- Centres a drone's propeller on its motor while four screws clamp it. The screws carry lift and torque; the pin sees only knocks when the propeller is changed.
- Datum: the top end of the motor's hollow steel shaft, which lies 0.1 mm under the propeller's seat.
- Below the datum: a bore 11 mm across and 5 mm deep, ending on a step where it narrows to 10.5 mm.
- Above it: the propeller, with a 10 mm centre bore. The pin may rise up to 10 mm.
- It spins at up to 4,800 rpm, in rain and pesticide mist.
- Light weight counts, as on everything that flies.
- 1,500 pins a year.

The pin guides and carries almost nothing, so light metal will do. It should still resist dents from the propeller's bore, and 7075-T6 is hard for an aluminium. It weighs about 2.6 g; steel would be nearly three times that. Bare 7075 pits in rain and pesticide mist, though, the more so against the shaft's stainless steel. So the pin is anodised, about 0.01 mm thick, with the diameters given here measured over the coat.

The lower end is 10.96 mm across and 5 mm long. That leaves 0.02 mm a side for the retaining compound that bonds it. The compound cures poorly between an anodised pin and a stainless shaft, so an activator goes on first. A 0.3 mm chamfer leads it in and stops on the edge of the step in the bore, so the height is set to within 0.1 mm without a gauge.

The upper end is 9.98 mm across, give or take 0.01 mm, and stands 6 mm above the shaft with a 0.8 mm chamfer that helps the propeller on. That leaves 0.01 to 0.03 mm of play in the propeller's 10 mm bore; a pin of a full 10 mm would have none, and might not go in. Both diameters are turned in one chucking, because any offset between them would put the propeller out of balance.

The part in build123d (millimetres):

```python
"""Propeller pin, upright, with its lower end at z = 0; the shaft's top end is at about z = 5."""

from build123d import *

LEAD_IN = 0.3  # chamfer of the lower end
PLUG_D, PLUG_L, PIN_D, PIN_L, PIN_CHAMFER = 11, 5, 9.98, 6, 0.8  # PIN_D has 0.02 of play in the propeller's 10 mm bore; the pin's diameters are over its anodising
PLUG_PLAY = 0.04  # room for the retaining compound


def half_section(*corners):
    """A turned outline through (diameter, height) corners, ready to revolve."""
    with BuildSketch(Plane.XZ) as section:
        with BuildLine():
            Polyline([(d / 2, z) for d, z in corners], close=True)
        make_face()
    return section.sketch.faces()


d, top = PLUG_D - PLUG_PLAY, PLUG_L + PIN_L
with BuildPart() as pin:
    revolve(half_section((0, 0), (d - 2 * LEAD_IN, 0), (d, LEAD_IN), (d, PLUG_L), (PIN_D, PLUG_L), (PIN_D, top - PIN_CHAMFER), (PIN_D - 2 * PIN_CHAMFER, top), (0, top)), Axis.Z)

result = pin.part
```
